Design the turning hub of a robot's driven wheel. It carries the rim outside and is driven by gears inside.

Positions are along the axle from the middle of the tyre, outward positive:

- Rim: slides over the hub with a 136 mm bore and rests on its outer end at +22. It is held by six M5 screws on a 123 mm circle.
- Bearings, whose outer rings turn with the hub: 125 mm outside, from −23 to −10; 110 mm outside, from +9 to +22.
- Shaft seal, 125 mm outside, from −31 to −24.
- Three planet pinions, 18 teeth, module 1, 20°, on a 36 mm radius, from −9 to +7. The hub must turn once for five turns of a planet.
- A fixed flange stands at −32.5.
- Loads: 1,000 N on the tyre, and 150 N m for 3 s.
- 800 a year, greased for life.

Five turns to one with 18-tooth pinions means 90 internal teeth. They go into the hub itself, which saves a separate ring and its fastening. That asks for gear steel, so I turn the hub from 42CrMo4 and broach the teeth.

A broach needs a free way through. The bores on both sides of the teeth are wider than the 92.5 mm root circle, so it passes from end to end. The teeth are 16 mm wide, the full width of the pinions.

The larger bearing and the seal share one 124.96 mm seat, which leaves a 5.5 mm wall. The smaller bearing has a 109.96 mm seat at the other end. Both are 0.04 mm tight, because the outer rings turn under the load and would creep in a loose seat. Each ring rests on a 3 mm shoulder.

The outside is 135.94 mm, to centre the rim. The six M5 threads are 11 mm deep, in the thicker wall round the smaller bearing. The inner end stops 1 mm short of the flange.

The model, in CadQuery:

```python
"""Wheel hub."""

import math
import cadquery as cq

ANNULUS_TEETH = 90
MODULE = 1
PLANET_AT = (90, 210, 330)
SECOND_MESH = (-9, 7)
HUB_D = 136
HUB_IN = -31.5
HUB_OUT = 22
RIM_PCD = 123
INNER_BEARING = (100, 125, 13)
OUTER_BEARING = (85, 110, 13)
INNER_AT, OUTER_AT = -23, 9
HOUSED = 0.04
PITCH = {3: 0.5, 4: 0.7, 5: 0.8, 6: 1, 8: 1.25, 12: 1.75}  # ISO 261 coarse


def polar(r, angle):
    return r * math.cos(math.radians(angle)), r * math.sin(math.radians(angle))


def teeth(module, count, backlash, addendum=1, dedendum=1.25):
    """Outline of a 20 degree involute gear, with a tooth on +x."""
    pitch_r, pressure = module * count / 2, math.radians(20)
    base, tip, root = pitch_r * math.cos(pressure), pitch_r + addendum * module, pitch_r - dedendum * module

    def half_angle(r):
        roll = math.acos(min(base / r, 1))
        return math.degrees((math.pi * module / 2 - backlash) / (2 * pitch_r) + math.tan(pressure) - pressure - math.tan(roll) + roll)

    foot = max(base, root)
    middle_r = (foot + tip) / 2
    outline = cq.Workplane("XY").moveTo(*polar(root, -half_angle(foot)))
    for k in range(count):
        middle = k * 360 / count
        if foot > root:
            outline = outline.lineTo(*polar(foot, middle - half_angle(foot)))
        outline = (
            outline
            .threePointArc(polar(middle_r, middle - half_angle(middle_r)), polar(tip, middle - half_angle(tip)))
            .threePointArc(polar(tip, middle), polar(tip, middle + half_angle(tip)))
            .threePointArc(polar(middle_r, middle + half_angle(middle_r)), polar(foot, middle + half_angle(foot)))
        )
        if foot > root:
            outline = outline.lineTo(*polar(root, middle + half_angle(foot)))
        outline = outline.threePointArc(polar(root, middle + 180 / count), polar(root, middle + 360 / count - half_angle(foot)))
    return outline.close()


def annulus():
    """The gap inside the hub's inner teeth."""
    gap = teeth(MODULE, ANNULUS_TEETH, -0.06, 1.25, 0.8).extrude(HUB_OUT, both=True)
    return gap.rotate((0, 0, 0), (0, 0, 1), PLANET_AT[0])


def hub_blank():
    inner, outer, step = (INNER_BEARING[1] - HOUSED) / 2, (OUTER_BEARING[1] - HOUSED) / 2, INNER_AT + INNER_BEARING[2]
    rim = HUB_D / 2 - 0.03
    return (
        cq.Workplane("XZ")
        .polyline([
            (inner, HUB_IN + 0.6), (inner + 0.6, HUB_IN),
            (rim - 0.5, HUB_IN), (rim, HUB_IN + 0.5),
            (rim, HUB_OUT - 1), (rim - 1, HUB_OUT),
            (outer + 0.6, HUB_OUT), (outer, HUB_OUT - 0.6),
            (outer, OUTER_AT), (outer - 3, OUTER_AT), (outer - 3, SECOND_MESH[1]),
            (40, SECOND_MESH[1]), (40, SECOND_MESH[0]),
            (inner - 3, SECOND_MESH[0]), (inner - 3, step), (inner, step),
        ])
        .close()
        .revolve(360, (0, 0, 0), (0, 1, 0))
    )


def tapped(body, d, depth):
    """Blind tapped holes that point to -z; the drill goes three pitches further."""
    return body.cboreHole(d - PITCH[d], d, depth, depth + 3 * PITCH[d])


hub = hub_blank().cut(annulus())
rim_holes = hub.copyWorkplane(cq.Workplane("XY", origin=(0, 0, HUB_OUT))).polarArray(RIM_PCD / 2, 0, 360, 6)

result = tapped(rim_holes, 5, 11)
```
